Cables reach a moving trolley through an energy chain and then go up inside a square tube that hangs from the trolley. This part joins the chain's end to the tube's lower end. The tube is 40 mm square outside and 34 mm inside. From its axis, the chain's end bracket lies 141 mm to the side and 45 mm back. It is 44 mm wide and seats from below, with two M5 screws 24 mm apart across the chain, 26 mm forward of its rear edge. All cables pass up through the tube in a 34 mm sleeve. Chain and cables may weigh down the end with 150 N. Only one is fitted to each trolley, 60 a year.

The tube can end just above the level where the chain's bracket seats, so a flat plate is enough: S355, 6.35 mm thick, laser cut and welded under the tube. A tapering strip leads from the tube to the chain's seat and needs no bend.

The 150 N act about 121 mm from the tube's face, which gives 18 N m. The strip is 44 mm wide there, so the stress is near 60 MPa. A thinner sheet would also leave less thread: the two M5 holes are tapped in the plate, and the screws go in from below where a hand can reach. Under the tube a 34 mm hole continues the bore for the cable sleeve. Corners are rounded by 4 mm so that they don't catch cables. The plate is painted after welding.

The part in build123d (millimetres):

```python
"""Trolley chain bracket."""

from collections import defaultdict, namedtuple
from build123d import *

MEDIUM = 6.35
THICK = 19.05
PITCH = {3: 0.5, 4: 0.7, 5: 0.8, 6: 1, 8: 1.25, 10: 1.5, 12: 1.75, 14: 2, 16: 2, 20: 2.5, 24: 3}  # ISO 261
POINT = 0.3  # a drill's point, in diameters
WALL_SCREW = 5  # M5 thread in the plate, drawn at its full diameter; the screws go in with threadlocker
Section = namedtuple("Section", "kind w h wall", defaults=(0, 0))  # w across, h high; a round's w is its diameter
INNER = 1330
ARM_HOLE = 34
CHANNEL = Section("channel", 86, 36, 11.5)
ROLLER_GAP = 9
ROLLER_REACH = CHANNEL.h + ROLLER_GAP  # from the seat to the channel's back
ROLLER_Y = INNER - ROLLER_REACH
CHAIN_Y = {"trolley": 1252, "carriage": 1302}
CHAIN_X = -5285
CHAIN_END = (44, 12)
CHAIN_TONGUE = 38
CHAIN_SCREWS = [(26, -12), (26, 12)]
SLIDE_RAIL = Section("box", 60, 120, 6)
SLIDE_Y = ROLLER_Y - SLIDE_RAIL.w  # its inner face
TROLLEY_BEAM = Section("box", 100, 160, 6)
TROLLEY_Y = SLIDE_Y - ROLLER_REACH - THICK - TROLLEY_BEAM.w / 2
TROLLEY_DROP_X = -5240
UNDER = (Align.CENTER, Align.CENTER, Align.MAX)
CUT = Mode.SUBTRACT


def tap(place, d, depth):
    """A blind thread, drilled three pitches deeper."""
    core, deep = round(d - PITCH[d], 1), depth + 3 * PITCH[d]
    with Locations(place):
        Cylinder(d / 2, depth, align=UNDER, mode=CUT)
        Cylinder(core / 2, deep, align=UNDER, mode=CUT)
        with Locations((0, 0, -deep)):
            Cone(0, core / 2, POINT * core, align=UNDER, mode=CUT)


def plate(t, outline, holes=(), windows=(), notches=(), taps=(), corner=0):
    """A flat piece on z = 0. outline: corner points, or (width, height) about the origin. Holes are (x, y, d), windows and notches (x, y, w, h)."""
    with BuildPart() as piece:
        with BuildSketch() as sketch:
            if len(outline) == 2:
                Rectangle(*outline)
            else:
                turn = sum(a[0] * b[1] - b[0] * a[1] for a, b in zip(outline, outline[1:] + outline[:1]))
                Polygon(*outline[::1 if turn > 0 else -1], align=None)
            if corner:
                fillet(sketch.vertices(), corner)
            openings = defaultdict(list)
            for x, y, *size in (*holes, *windows, *notches):
                openings[tuple(size)].append((x, y))
            for size, spots in openings.items():
                with Locations(*spots):
                    Circle(size[0] / 2, mode=CUT) if len(size) == 1 else Rectangle(*size, mode=CUT)
        extrude(amount=t)
        for place, d, depth in taps:
            tap(place, d, depth)
    return piece.part


back = CHAIN_X - TROLLEY_DROP_X
lane = CHAIN_Y["trolley"] - TROLLEY_Y

half, screws = CHAIN_END[0] / 2, [(back + x, lane + y, WALL_SCREW) for x, y in CHAIN_SCREWS]
outline = [(-half, -half), (half, -half), (half, half), (back + CHAIN_TONGUE, lane + half), (back, lane + half), (back, lane - half), (-half, lane - half)]

result = plate(MEDIUM, outline, [(0, 0, ARM_HOLE), *screws], corner=4)
```
